The crank of an oscillating knife runs at 18,000 rpm in a small aluminium case, on a 5 mm motor shaft that would otherwise overhang. Design the lid that closes the case and steadies the shaft's free end. Forty a year.

The datum is the crank axis where it meets the case's open face. That face is 48 mm wide and reaches from 20 mm below the axis to 24 mm above it, and the case stands on another plate. The crank room is a 31 mm bore on the axis, with M3 threads at ±13.5 mm both ways. Below the axis, a 13 mm wide slot for the connecting rod runs down through the case's base and out through the open face. The shaft ends 3 mm inside the face and takes a 5 x 16 x 5 mm bearing; the turning crank web comes to within 13 mm of the face. The bearing sees up to about 110 N, reversing 300 times a second.

What matters is that the third bearing lines up with the two in the motor. So the lid centres itself by a 30.96 mm spigot in the 31 mm crank bore, and the screws only hold it. Spigot and bearing seat are milled in one set-up from aluminium plate, which keeps them concentric.

The spigot is 8 mm long. That puts the 5 mm seat exactly over the shaft's end and leaves 5 mm to the crank web. The seat is 0.01 mm under the bearing's 16 mm, because a loose outer ring would hammer itself free under a reversing load. That press holds only while the lid is cool. The ring may be up to 0.008 mm under its 16 mm, which leaves a grip of 0.002 to 0.01 mm, and at 40 K warmer the aluminium outgrows the steel by 16 x 0.0000115 x 40 = 0.007 mm. So the outer ring is also bonded into the seat with a medium-strength retaining compound, spread thinly on the seat's wall alone, so that none gets into the bearing. A 12 mm recess behind it keeps the shaft and inner ring from rubbing.

The flange is 4 mm thick and 44 mm wide, a little inside the case. Its lower edge stops 0.5 mm above the case's base, so it can't touch the plate below and lift the spigot off centre. At the rod's slot this leaves an opening of 13 x 0.5 mm into the crank room, which is filled with silicone sealant once the lid is screwed on, and trimmed flush with the base. The sealant is a neutral-cure one, as the acid from the common kind would rust the bearings. Paint is masked off both fits.

The part in build123d (millimetres):

```python
"""Crank cover. Its spigot centres it in the case, and holds the third bearing of the motor shaft."""

import itertools
from collections import namedtuple
from build123d import *

X, Y, Z = Vector(1, 0, 0), Vector(0, 1, 0), Vector(0, 0, 1)
ORIGIN = (0, 0, 0)
CUT = Mode.SUBTRACT


def pm(half, about=0):
    return (about - half, about + half)


def span(size, about=0):
    return pm(size / 2, about)


def grid(*values):
    """Every point that the given x, y and z values make."""
    return list(itertools.product(*(v if isinstance(v, tuple) else (v,) for v in values)))


Size = namedtuple("Size", "x y z")
Ring = namedtuple("Ring", "bore d width")
CLEARANCE = {3: 3.4, 4: 4.5, 5: 5.5, 6: 6.6, 8: 9}
COUNTERBORE = {3: 6.5, 4: 8, 5: 9.5, 6: 11, 8: 14}
LEAD_IN = 0.5
LIGHT_FIT = 0.01
BEARING_625 = Ring(5, 16, 5)
CASE = Size(48, 48, 44)
CASE_COVER_T = 4
CRANK_Z = 20
CAVITY_D = 31
COVER_SPIGOT, CASE_COVER_SCREWS = 8, (pm(13.5), pm(13.5, CRANK_Z))
PILOT_PLAY = 0.04


def plane(origin=ORIGIN, up=Z, right=None):
    """A work plane that looks along up."""
    if right is None:
        right = Y if abs(up.X) > 0.01 else X
    return Plane(origin, x_dir=right, z_dir=up)


def at(origin=ORIGIN, up=Z, right=None):
    return plane(origin, up, right).location


def pad(sketch, along, limits, mode=Mode.ADD):
    """Extrudes a sketch between limits. It is drawn in (y, z) for X, in (x, z) for Y and in (x, y) for Z."""
    base = Plane.YZ if along == X else Plane.XZ if along == Y else Plane.XY
    extrude(Pos(along * limits[0]) * (base * sketch), limits[1] - limits[0], dir=along, mode=mode)


def prism(x, y, z, r=0, along=Z, mode=Mode.ADD):
    """A rectangular boss or pocket between limits, its corners rounded about along."""
    u, v, w = (y, z, x) if along == X else (x, z, y) if along == Y else (x, y, z)
    with BuildSketch() as sketch:
        with Locations((sum(u) / 2, sum(v) / 2)):
            Rectangle(abs(u[1] - u[0]), abs(v[1] - v[0]))
        if r:
            fillet(sketch.vertices(), r)
    pad(sketch.sketch, along, w, mode)


def boss(points, way, d, length, mode=Mode.ADD):
    with Locations(*(at(p, way) for p in points)):
        Cylinder(d / 2, length, align=(Align.CENTER, Align.CENTER, Align.MIN), mode=mode)


def drill(points, way, d, depth):
    boss(points, way, d, depth, CUT)


def countersink(points, way, d, hole):
    with Locations(*(at(p, way) for p in points)):
        Cone(d / 2, hole / 2, (d - hole) / 2, align=(Align.CENTER, Align.CENTER, Align.MIN), mode=CUT)


def seat(points, way, d, depth, lead=LEAD_IN):
    """A bore that fits something, with its lead-in."""
    drill(points, way, d, depth)
    countersink(points, way, d + 2 * lead, d)


def screw_hole(points, way, size, depth, sink=0):
    drill(points, way, CLEARANCE[size], depth)
    if sink:
        drill(points, way, COUNTERBORE[size], sink)


def less(values, datum):
    return tuple(v - datum for v in values)


end = [(-COVER_SPIGOT, 0, 0)]
with BuildPart() as cover:
    prism((0, CASE_COVER_T), span(CASE.y - 4), less((0.5, CASE.z), CRANK_Z), 2, X)  # silicone sealant fills the gap below it at the rod's slot
    boss([ORIGIN], -X, CAVITY_D - PILOT_PLAY, COVER_SPIGOT)
    seat(end, X, BEARING_625.d - LIGHT_FIT, BEARING_625.width, 0.3)  # the outer ring is pressed in with retaining compound
    drill(end, X, 12, BEARING_625.width + 1)
    screw_hole(grid(0, CASE_COVER_SCREWS[0], less(CASE_COVER_SCREWS[1], CRANK_Z)), X, 3, CASE_COVER_T)

result = cover.part
```
